Beside a roller block on a moving carriage, this piece wraps round the running edge of the guideway so that a loose cable or hose can't be drawn under the rollers. It is fixed to the front of the carriage plate. From that face the guideway, 25 mm thick, lies between 60 and 85 mm away, and its running edge points down; the beam that carries it starts at 105 mm, with its underside 40 mm above the running edge. The plate has a row of threads 67 mm below the running edge: M8 at ±75 mm and, for an automatic lubricator of 0.7 kg that mounts on the same spot, M6 at ±35 mm. Twelve a year; about 200 mm of the guideway's length is to be covered.

One bent strip can do the whole job. A leg lies against the carriage plate, a floor passes under the guideway, and a lip rises behind it. The floor runs 22.5 mm below the running edge, so it never touches. The lip stands 77.5 mm behind the guideway and ends 8 mm under the beam, which keeps out any hose or cable thicker than that.

I use 5 mm S235, laser cut and bent twice at an inside radius of 6. That is stiff enough to take a knock from a hose without being pushed into the rail, and it needs no welding.

All four holes are in the leg against the plate, on one line: two of 9 mm for the guard's own M8 screws and two of 6.6 mm between them. The lubricator's screws pass through these into the plate, so the guard doesn't carry it alone.

The part in CadQuery (millimetres):

```python
"""Rail guard. The carriage plate's face is x = 0, and the guideway lies toward -x. y points up from the middle of the floor's thickness, 25 below the running edge, and z runs along the guideway."""

import cadquery as cq


def both(a):
    return (-a, a)


def grid(xs, ys):
    return [(x, y) for x in xs for y in ys]


CLEAR = {6: 6.6, 8: 9}  # ISO 273 medium
LUBRICATOR_SCREWS = grid(both(35), [33])
LUBRICATOR_Z = 4680

t, r, length, z = 5, 6, 200, 4755
path = [(-165, 57), (-165, 0), (-2.5, 0), (-2.5, -65)]
screws = grid(both(75), [-42])


def corners(*points):
    """The edges along z through the given points of the section."""
    first, second = [cq.selectors.NearestToPointSelector((x, y, 0)) for x, y in points]
    return first + second


# Sheet of thickness t about a middle line, with inside radius r at each bend.
h = t / 2
(x0, top), (_, floor), (x1, _), (_, bottom) = path
guard = (
    cq.Workplane("XY")
    .polyline([
        (x0 - h, top),
        (x0 - h, floor - h),
        (x1 - h, floor - h),
        (x1 - h, bottom),
        (x1 + h, bottom),
        (x1 + h, floor + h),
        (x0 + h, floor + h),
        (x0 + h, top),
    ])
    .close()
    .extrude(length / 2, both=True)
    .edges(corners((x0 + h, floor + h), (x1 - h, floor - h)))
    .fillet(r)
    .edges(corners((x0 - h, floor - h), (x1 + h, floor + h)))
    .fillet(r + t)
)

guard_holes = (
    cq.Workplane("ZY", origin=(-t, 0, 0))
    .pushPoints(screws)
    .circle(CLEAR[8] / 2)
    .extrude(-t)
)
lubricator_holes = (
    cq.Workplane("ZY", origin=(-t, LUBRICATOR_Z - z, 0))
    .pushPoints(LUBRICATOR_SCREWS)
    .circle(CLEAR[6] / 2)
    .extrude(-t)
)

result = guard.cut(guard_holes).cut(lubricator_holes)
```
